The dirt basket of a pool cleaner needs a cover that also filters and serves as the handle for lifting it out, up to 30 N while it drains. From the centre of the basket's rim, the opening inside is 222.2 by 92.2 mm and the rim's flange 230 by 100 mm, notched 25 mm wide at both short ends, back to the end walls 113 mm from the centre; below each notch a barb 13 mm wide stands out to 114.7 mm from the centre, with its holding face 17 mm below the rim. The basket is lifted out through an opening in the body that is 239.6 mm long, along the basket's length. When the lid is shut, its ribs come down to 3 mm above the rim near the short ends, and over the basket's middle it leaves more than 45 mm above the rim; the owner opens the cover by hand after every run, in chlorinated water, and we need 30,000 a year.

A snap that is opened after every run asks for a plastic that bends often without cracking. Polypropylene does, and filter mesh can be welded to it.

The plate is 2.4 mm thick, which leaves 0.6 mm under the lid's ribs. A 3 mm lip closes on the inside of the basket. Eight windows of 46 by 32 mm let water out through mesh welded underneath.

A strap hangs down at each short end, 24 mm wide and 1.6 mm thick. Its window snaps over the barb and holds by about 1.3 mm, so lifting pulls the strap straight, 15 N on each. The strap's end flares out into a tab, and a light pull with a finger frees it. The tabs reach 119.2 mm from the centre, so they pass the body's opening with 0.6 mm at each end.

The grip is 100 mm long and 24 mm high, with an opening 94 mm long for four fingers. Sloping braces run from both its ends toward the straps and carry the pull there, so the thin plate isn't bent.

CAD program (CadQuery, mm):

```python
"""Basket cover. A strap at each end snaps over a barb of the basket; about 2.5 N on its tab lets it go."""

import math
import cadquery as cq

DRAFT = 0.7
BASKET = (226, 96, 10)
BASKET_WALL = 2.2
STRAP_W = 24
STRAP_T = 1.6
BARB_W = 13
BARB_Z = 17


def oblong(w, l, r, z=0):
    sketch = cq.Sketch().rect(w, l)
    if r > 0:
        sketch = sketch.vertices().fillet(r)
    return sketch.moved(cq.Location((0, 0, z)))


def slab(w, l, r, z0, z1, draft=DRAFT):
    """A block with round corners: w by l at z0, narrower toward z1."""
    lean = abs(z1 - z0) * math.tan(math.radians(draft))
    top = oblong(w - 2 * lean, l - 2 * lean, max(r - lean, 0.3) if r else 0, z1)
    return cq.Workplane("XY").placeSketch(oblong(w, l, r, z0), top).loft(ruled=True)


def shifted(points, by):
    """An open line, with each side moved to its left."""
    normals = [cq.Vector(a[1] - b[1], b[0] - a[0]).normalized() for a, b in zip(points, points[1:])]
    out = []
    for p, m, n in zip(points, normals[:1] + normals, normals + normals[-1:]):
        move = (m + n) * (by / (1 + m.dot(n)))
        out.append((p[0] + move.x, p[1] + move.y))
    return out


STRAP_X = BASKET[0] / 2 + 0.2
COVER_T, GRIP = 2.4, (100, 10, 24)


def grip_way():
    """The way under the grip, open through the plate."""
    return slab(GRIP[0] - 6, GRIP[1] + 1, 0, -0.1, GRIP[2] - 4)


def strap_line(out):
    """A strap's section, so far out from its inner face: it hangs over the basket's end, and flares into a tab for the finger."""
    return shifted([(STRAP_X, 0.1), (STRAP_X + 0.25, -BARB_Z - 4), (STRAP_X + 4.6, -BARB_Z - 12)], out)


def strap_window():
    return cq.Workplane("XY", origin=(STRAP_X - 0.5, 0, -BARB_Z - 0.2)).box(
        3.5, BARB_W + 1.2, BARB_Z - 1.8, centered=(False, True, False)
    )


(w, l, r), inside = BASKET, BASKET[0] / 2 - BASKET_WALL
strap = (
    cq.Workplane("XZ")
    .polyline([*strap_line(0), *strap_line(STRAP_T)[::-1]])
    .close()
    .extrude(20, both=True)
    .intersect(slab(w + 30, STRAP_W, 0, 0.1, -BARB_Z - 13))
    .cut(strap_window())
)
brace = (
    cq.Workplane("XZ")
    .polyline([
        (GRIP[0] / 2 - 1, COVER_T - 0.1),
        (w / 2 - 2, COVER_T - 0.1),
        (w / 2 - 2, COVER_T + 1),
        (GRIP[0] / 2 - 1, GRIP[2] - 1),
    ])
    .close()
    .extrude(2, both=True)
    .intersect(slab(w + 4, 2.2, 0, COVER_T - 0.1, GRIP[2]))
)
opening = slab(46, 32, 2, COVER_T + 0.1, -0.1).val()
openings = cq.Workplane("XY").rarray(52, 49, 4, 2).eachpoint(lambda loc: opening.moved(loc))

cover = (
    slab(w + 4, l + 4, r + 2, 0, COVER_T)
    .union(slab(2 * inside, l - w + 2 * inside, r - 2.2, 0, -3))
    .cut(slab(2 * inside - 3.6, l - w + 2 * inside - 3.6, r - 4, 0, -3.5, -DRAFT))
    .cut(openings)
    .union(slab(GRIP[0], GRIP[1], 1, COVER_T - 0.1, GRIP[2]))
    .cut(grip_way())
)
for angle in (0, 180):
    cover = cover.union(strap.rotate((0, 0, 0), (0, 0, 1), angle))
    cover = cover.union(brace.rotate((0, 0, 0), (0, 0, 1), angle))

result = cover
```
